A gripper jaw needs a tall finger that carries a gripping insert high above it. Datum: the jaw's top face, midway between its two screw holes; x points outward.

- Jaw: M6 threads at x = ±9, each with a 9 mm sleeve standing 1.9 mm proud. The jaw ends at x = 18.5. The M6x16 screws have 10 mm heads, enter the jaw by 8.5 mm and are tightened from above.
- Insert: its flat back at x = −6, from height 71 to 90, with ears 18.2 mm apart and a round rib, 10.5 mm across, centred on x = −9. Two M3x10 screws at heights 77 and 85, put in from outside, heads seated at x = 0.5.
- Load: 551 N outward at height 85.
- Room: x from −20 to 20, 100 mm high.
- Coolant mist. Up to 1,500 a year, in small lots per workpiece.

The screw heads leave only about 7 mm between them for a post. A plain 7 x 18 mm post would see 260 MPa at its root, 70 mm below the load. So the post is 12 x 18 mm, and the 11 mm counterbores for the screws run up both faces as flutes. That keeps the 7 mm web but adds full-depth edges: a modulus near 290 mm³ and about 134 MPa, comfortable for C45.

The inner flute also receives the insert's rib, and the post's 18 mm width fits between its ears.

The counterbores are drilled down the whole length while the bar is still solid, because a drill would wander out of the half-open flute. Then the bar is milled to a post on a foot. Milling needs no tooling of its own, which suits small lots.

The foot is 14 mm high and ends flush with the jaw. The screws seat 7.5 mm up, which gives their 8.5 mm in the jaw. Nickel plating keeps rust off.

CAD program (build123d, mm):

```python
"""Finger."""

from build123d import *

LEAD = 0.3  # chamfer on the mouths of seats and threads
EDGE = 0.3
FINGER_X = -18.5
FINGER_PITCH = 18
SLEEVE_SEAT_D, SLEEVE_SEAT_DEPTH = 9, 2.1  # H8, for ZBH-9 centring sleeves
FINGER_W, FINGER_H, POST_T = 18, 90, 12
FOOT_IN, FOOT_OUT, FOOT_H = -18, -FINGER_X, 14
ROOT_R, FINGER_EDGE = 1, 0.5
FLUTE_D, SCREW_SEAT_Z, FINGER_HOLE_D = 11, 7.5, 6.3  # the counterbores run up the post as flutes
INSERT_HOLE_D, INSERT_HEAD_D, INSERT_HEAD_X = 3.4, 6.5, 0.5
INSERT_H = 19
INSERT_SCREW_ZS = (6, 14)
INSERT_Z = FINGER_H - INSERT_H  # on the finger
DOWN = (Align.CENTER, Align.CENTER, Align.MAX)
STANDING = (Align.CENTER, Align.MIN)
FLIP = Rot(180, 0, 0)
SIDEWAYS = Rot(0, 90, 0)


def hole(d, depth, lead=0):
    """A hole down from each current location, with a chamfer at its mouth."""
    Cylinder(d / 2, depth, align=DOWN, mode=Mode.SUBTRACT)
    if lead:
        Cone(d / 2, d / 2 + lead, lead, align=DOWN, mode=Mode.SUBTRACT)


def finger_outline():
    """The finger seen from its side: a post on a foot."""
    with BuildSketch() as outline:
        with Locations((FOOT_IN, 0)):
            Rectangle(FOOT_OUT - FOOT_IN, FOOT_H, align=(Align.MIN, Align.MIN))
        Rectangle(POST_T, FINGER_H, align=STANDING)
        _, foot_top, post_top = outline.vertices().group_by(Axis.Y)
        chamfer(post_top + foot_top.sort_by_distance((0, FOOT_H, 0))[2:], FINGER_EDGE)
        fillet(outline.vertices().sort_by_distance((0, FOOT_H, 0))[:2], ROOT_R)
    return outline.sketch


with BuildPart() as finger:
    extrude(Plane.XZ * finger_outline(), FINGER_W / 2, both=True)
    chamfer(finger.faces().filter_by(Axis.Y).edges(), FINGER_EDGE)
    with Locations((0, 0, FINGER_H)), GridLocations(FINGER_PITCH, 0, 2, 1):
        hole(FLUTE_D, FINGER_H - SCREW_SEAT_Z, EDGE)
    with Locations(FLIP), GridLocations(FINGER_PITCH, 0, 2, 1):
        hole(FINGER_HOLE_D, FOOT_H)
        hole(SLEEVE_SEAT_D, SLEEVE_SEAT_DEPTH, LEAD)
    with Locations([Pos(POST_T / 2, 0, INSERT_Z + z) * SIDEWAYS for z in INSERT_SCREW_ZS]):
        hole(INSERT_HOLE_D, POST_T)
        hole(INSERT_HEAD_D, POST_T / 2 - INSERT_HEAD_X)

result = finger.part
```
